Each end of a carriage's drive belt is gripped between a toothed plate below and this part above, which must slide under the carriage to tension the belt and then hold up to 494 N; 1,200 a year. With x along the belt from the part's middle and z = 0 at the carriage's sliding face, the 10 mm belt has its tooth base at z -6.8 and a 1.7 mm back above that, and the plate is 40 mm long for eight teeth. The carriage has a guide groove 5.2 mm wide and 6.5 deep on the belt's centre line, and an M4 set screw at z 4 that pushes toward -x. M3 screws come down through its slots at x -2.5 and 12.5, y ±6.75; a guide ridge stands 10.5 mm to one side and another belt 14 mm to the other.

I separate gripping from tensioning. Four M3 clamp screws shut plate and anchor on the belt for good; their heads lie in notches 3.2 mm deep, below the sliding face. The carriage's four screws thread into the anchor and lock it. At an estimated 2,000 N each and friction of 0.15 they hold 1,200 N against 494.

A block 40 x 19 x 6.8 mm matches the plate and stays 1 mm off the ridge. The belt's back lies in a channel 10.5 mm wide and 1.5 deep. The 1.7 mm back is squeezed by 0.2 mm before the plate meets the rails beside it, so the grip doesn't depend on how hard the screws are turned.

A tongue 5 mm wide, 13 long and 6 high guides the anchor in the groove, and its flat end takes the set screw. I mill it all from 6061-T6 in one piece.

The model, in build123d:

```python
"""Belt anchor. Its tongue slides in the carriage, and the tension screw pushes it toward -X. The belt's back lies in the channel, and the plate bears on the rails beside it."""

from build123d import *

UP = (Align.CENTER, Align.CENTER, Align.MIN)
DOWN = (Align.CENTER, Align.CENTER, Align.MAX)
BOTH = (-1, 1)
LEAD_IN = 0.5
CLEARANCE = {3: 3.4, 4: 4.5, 5: 5.5, 6: 6.6}
LOCK_AT = 35
LOCK_PITCH = (15, 13.5)
CLAMP_AT, CLAMP_L, CLAMP_W, ANCHOR_T = 30, 40, 19, 6.8
CLAMP_X, CLAMP_SEAT = (-10, 5), (6.4, 3.2)
ANCHOR_CHANNEL, LOCK_RELIEF = (10.5, 1.5), 4.5
TONGUE = (-6, 7)
TONGUE_W = 5
TONGUE_H = 6
CLAMP_HOLES = [(x, y * LOCK_PITCH[1] / 2) for x in CLAMP_X for y in BOTH]
LOCK_HOLES = [(LOCK_AT - CLAMP_AT + x * LOCK_PITCH[0] / 2, y * LOCK_PITCH[1] / 2) for x in BOTH for y in BOTH]


def span(ends):
    """Middle and length of a range."""
    return (ends[0] + ends[1]) / 2, ends[1] - ends[0]


with BuildPart() as anchor:
    with BuildSketch() as tongue:
        with Locations((span(TONGUE)[0], 0)):
            Rectangle(span(TONGUE)[1], TONGUE_W)
        fillet(tongue.vertices().group_by(Axis.X)[0], TONGUE_W / 2 - LEAD_IN)
    extrude(amount=TONGUE_H)
    chamfer(anchor.edges().group_by(Axis.Z)[-1], 0.4)
    Box(CLAMP_L, CLAMP_W, ANCHOR_T, align=DOWN)
    with Locations((0, 0, -ANCHOR_T)):
        Box(CLAMP_L, *ANCHOR_CHANNEL, align=UP, mode=Mode.SUBTRACT)
    # The clamp screws' heads lie below the face that slides, in notches
    with BuildSketch():
        with GridLocations(0, CLAMP_W, 1, 2):
            with Locations(*[(x, 0) for x in CLAMP_X]):
                SlotCenterToCenter(CLAMP_W - LOCK_PITCH[1], CLAMP_SEAT[0], rotation=90)
    extrude(amount=-CLAMP_SEAT[1], mode=Mode.SUBTRACT)
    with Locations(*CLAMP_HOLES):
        Hole(CLEARANCE[3] / 2)
    with Locations(Plane.XY.offset(-ANCHOR_T).reverse()):
        with Locations(*LOCK_HOLES):
            CounterBoreHole(1.5, LOCK_RELIEF / 2, ANCHOR_CHANNEL[1])

result = anchor.part
```
